A hand crank moves a 1000 A circuit breaker in and out of its connections through a screw, a nut on a rack and a shaft. Design the screw. Sizes in mm behind the front face of the cradle's rim.

- Move the nut 53.8 in at most 50 turns, against 900 N x 36 / 22 = 1.47 kN, with at most 50 N on an 80 mm crank. It must stay where it is left.
- Rim: 3 thick, hole 12.2, a thrust washer 12 x 24 x 1.5 on each face.
- Nut: 20 long, starting at 17, threaded to suit; its body ends 8 below the axis.
- Two collars turn with the screw and stop the nut: 4.7 to 17, and 90.75 to 102.75.
- Rear support: hole 10.3 in a sheet at 104 to 107.
- Crank: 8 mm hexagon, 10 long; it lets go at 8 N m.
- Ahead of the rim: 21 long, 15.8 round.
- 3,000 a year.

The limit of 50 turns picks the thread. M12 x 1.25 needs 53.75 / 1.25 = 43 turns; a pitch of 1 would need 54. Its lead angle is only 2°, so friction holds the breaker wherever cranking stops. I estimate 2.8 N m with friction, or 35 N on the crank.

The screw is turned from C45 and blackened.

- **Head:** 15 across. Its shoulder presses the front washer with 1,470 N / 62 mm² = 24 MPa, and 2.8 of wall remains outside the corners of the hexagon socket.
- **Plain length:** the thread begins at 14, so the rim and washers sit on a smooth 12 mm journal.
- **Tail:** 10 across, so that it passes through the nut's thread and runs in the rear support.

Each collar is held by a 4 mm cross pin. Cranked hard against the rear collar, the nut pushes with about 1.47 x 8 / 2.8 = 4.2 kN. At that pin's hole 40 mm² remain, which gives 105 MPa.

The part in CadQuery (millimetres):

```python
"""Racking screw. M12 x 1.25, with a socket for the crank; z = 0 is the front face of the cradle's rim, and z runs to the back."""

from math import radians, sqrt, tan
import cadquery as cq

CENTRE_HOLE = 3
CRADLE_FRONT = 45
SCREW_PITCH = 1.25
SCREW_TURNS = 43
NUT_Y, NUT_LONG, COLLAR_D, COLLAR_PIN = 62, 20, 20, 10
STOP_Y = NUT_Y + NUT_LONG + SCREW_PITCH * SCREW_TURNS
STOP_LONG = 12
SCREW_TAIL = 10
BRACKET_Y = STOP_Y + STOP_LONG + 1.25
THRUST_T = 1.5
KEY_HEX = 8
KEY_LONG = 10


def centre_hole(z, way):
    """The seat for a lathe's centre, in the end at z that faces this way."""
    cone = [(0, z), (0, z - way * CENTRE_HOLE), (CENTRE_HOLE * tan(radians(30)), z)]
    return cq.Workplane("XZ").polyline(cone).close().revolve(360, (0, 0, 0), (0, 1, 0))


def turned(start, *steps, bore=0, edge=0.3):
    """Revolves steps (diameter, length) about z, from z = start, and breaks the two end edges."""
    points, z = [], start
    for d, length in steps:
        points += [(d / 2, z), (d / 2, z + length)]
        z += length
    if edge:
        first, last = points[0][0], points[-1][0]
        points = [(first - edge, start), (first, start + edge), *points[1:-1], (last, z - edge), (last - edge, z)]
    profile = [(bore / 2, start), *points, (bore / 2, z)]
    return cq.Workplane("XZ").polyline(profile).close().revolve(360, (0, 0, 0), (0, 1, 0))


socket = cq.Workplane("XY", origin=(0, 0, -20))
pins = (
    cq.Workplane("YZ")
    .pushPoints([(0, z) for z in (COLLAR_PIN, STOP_Y + STOP_LONG / 2 - CRADLE_FRONT)])
    .circle(4 / 2)
    .extrude(COLLAR_D / 2, both=True)
)

screw = (
    turned(-20, (15, 20 - THRUST_T), (12, THRUST_T + STOP_Y - CRADLE_FRONT), (SCREW_TAIL, BRACKET_Y + 7.5 - STOP_Y), edge=0.6)
    .cut(socket.polygon(6, 2 * (KEY_HEX + 0.1) / sqrt(3)).extrude(KEY_LONG + 1))
    .cut(socket.circle((KEY_HEX + 0.1) / 2).extrude(KEY_LONG + 3))
    .cut(centre_hole(BRACKET_Y - CRADLE_FRONT + 7.5, 1))
    .cut(pins)
)

result = screw
```
